Four uprights stand at the corners of a patrol robot's inner frame, between the floor plate and the deck plate that carries its arm and head. Those plates are 623 mm apart, and each offers one 9 mm hole on the upright's axis for an M8 screw.

Horizontal rails, 30 mm square with an M8 thread in each end, butt against two adjacent sides of every upright. Heights of their axes above the floor plate:
- rails across the robot: 232 and 412 mm
- rails along the robot: 202 and 382 mm

Their M8 × 45 screws come from the opposite side, over hard washers 24 mm wide and 2 mm thick.

When someone pushes the robot's head with 100 N, an upright sees about 180 N along its length and 25 N across. We build ten robots a year and want no welding jig.

Without a jig, the frame has to square itself from sawn ends and bolted faces. The post is 30 × 30 mm slotted profile in aluminium 6063-T6, cut to 623 mm, and as wide as the rails that meet it.

Its core hole is tapped M8, 22 mm deep, at both ends for the plates' screws. Four 9 mm holes go right through: two across the robot at 232 and 412 mm, two along it at 202 and 382 mm. The 30 mm steps between them let the screws pass one another inside the post.

A through screw in slotted profile would bear on the slot's thin lips. The 24 mm washers reach past the lips, over a cavity 16.4 mm wide, and carry the preload to the solid beside it. Each screw then has 45 − 30 − 2 = 13 mm of thread in its rail. But washers 2 mm thick bridge that cavity for only about 3 kN, which already stresses them to some 700 MPa; the usual 25 N m would pull about 15 kN, bend them and crush the lips. So tighten the rails' screws to 5 N m, with medium thread-locker. That gives 3 kN, and a rail joint tips open only at 3 kN × 15 mm = 45 N m; the push on the head asks for about 25 N × 623 mm / 2 = 8 N m. At 180 N the loads are small; the joints decide the section.

The part in CadQuery (millimetres):

```python
"""Post."""

import cadquery as cq

WALL = 3
TOP_Z = 804
FLOOR_Z = 167
FLOOR_T = 6
DECK_PLATE_T = 5
FLOOR_TOP, DECK_PLATE_Z = FLOOR_Z + FLOOR_T, TOP_Z - WALL - DECK_PLATE_T
PROFILE = 30
PROFILE_THREAD = (8, 22)
TRAY_Z = (420, 600)
CLEAR = {3: 3.4, 4: 4.5, 5: 5.5, 6: 6.6, 8: 9}


def both_sides(corners):
    """A right half's corners, and their mirror image."""
    return corners + [(-x, y) for x, y in reversed(corners)]


def cross_holes(plane, drop):
    """Drills through the profile, a given drop below each tray."""
    return (
        cq.Workplane(plane)
        .pushPoints([(0, z - FLOOR_TOP - drop) for z in TRAY_Z])
        .circle(CLEAR[8] / 2)
        .extrude(PROFILE, both=True)
    )


length = DECK_PLATE_Z - FLOOR_TOP

slot = (
    cq.Workplane("XY")
    .polyline(both_sides([(4.2, 6), (8.2, 10), (8.2, 12.8), (4.1, 12.8), (4.1, 16)]))
    .close()
    .extrude(length)
)

part = cq.Workplane("XY").rect(PROFILE, PROFILE).extrude(length).edges("|Z").fillet(2)
for k in range(4):
    part = part.cut(slot.rotate((0, 0, 0), (0, 0, 1), 90 * k))

part = (
    part.faces(">Z").workplane(origin=(0, 0, length)).hole(2 * 3.4)
    .faces(">Z").workplane(origin=(0, 0, length)).hole(*PROFILE_THREAD)
    .faces("<Z").workplane(origin=(0, 0, 0)).hole(*PROFILE_THREAD)
    .cut(cross_holes("YZ", PROFILE / 2))
    .cut(cross_holes("XZ", 1.5 * PROFILE))
)

result = part
```
